A control cabinet has three doors side by side, and this rail closes the front under the roof. Zero is the cabinet's middle, its front plane and the roof's underside.

The end walls' inner faces are at ±1,477 mm. Uprights at ±532.5 mm meet the rail from below. Each door's foam seal presses on the front between 21 and 35 mm below the roof and needs a flat face there.

The doors latch at 0 and ±1,065 mm. Each latch has a 16 mm barrel centred 53 mm below the roof, and its tongue turns up to 28 mm below the roof, 30 mm behind the front plane. To open, the tongue turns aside, where it is 18 mm high about the barrel's centre. The doors are hinged along their lower edge, 537 mm below the roof and 11 mm in front of the front plane, so the tongue rises by up to 2 mm as a door swings out. The seal pushes a door out with 93 N at most, and the latch passes that on. The cabinet is indoors and dusty. Thirty a year.

The latch sets the section. Its tongue catches 30 mm behind the front, so the rail is 30 mm deep. Its height must be over 28 mm to be caught and under 42 mm to let the latch out: turned aside, the tongue reaches up to 44 mm below the roof, and it rises 2 mm as the door swings. A 40 mm tube gives the tongue 12 mm of overlap, and leaves 5 mm above the barrel of a shut door and 2 mm above the tongue on its way out.

With a 2 mm wall the outside corners have a 4 mm radius. The front is then flat from 4 to 36 mm below the roof, which holds the whole seal.

The worst span is 1,065 mm between the uprights. There 93 N in the middle bends the rail by 0.3 mm, so the seal stays evenly pressed.

It is one S235 tube, sawn to 2,954 mm to fit between the end walls. Walls, uprights and roof are welded to it, and the cabinet is powder-coated afterwards.

The part in CadQuery (millimetres):

```python
"""Top rail, drawn about its own middle, which lies 15 mm behind the front plane and 20 mm below the roof. X points out of the front, Y runs along the rail and Z up."""

import cadquery as cq

LIGHT_WALL = 2
PORTAL_L = 3200
COLUMN_D = 120
CABINET_HALF = PORTAL_L / 2 - COLUMN_D
WALL_T = 3
RAIL_DEEP = 30
RAIL_WIDE = 40


def hollow(width, height, wall, length):
    """EN 10219 hollow section."""
    outer = cq.Workplane("XY").box(width, length, height).edges("|Y").fillet(2 * wall)
    inner = (
        cq.Workplane("XY")
        .box(width - 2 * wall, length, height - 2 * wall)
        .edges("|Y")
        .fillet(wall)
    )
    return outer.cut(inner)


width = RAIL_DEEP
height = RAIL_WIDE
wall = LIGHT_WALL
length = 2 * (CABINET_HALF - WALL_T)

result = hollow(width, height, wall, length)
```
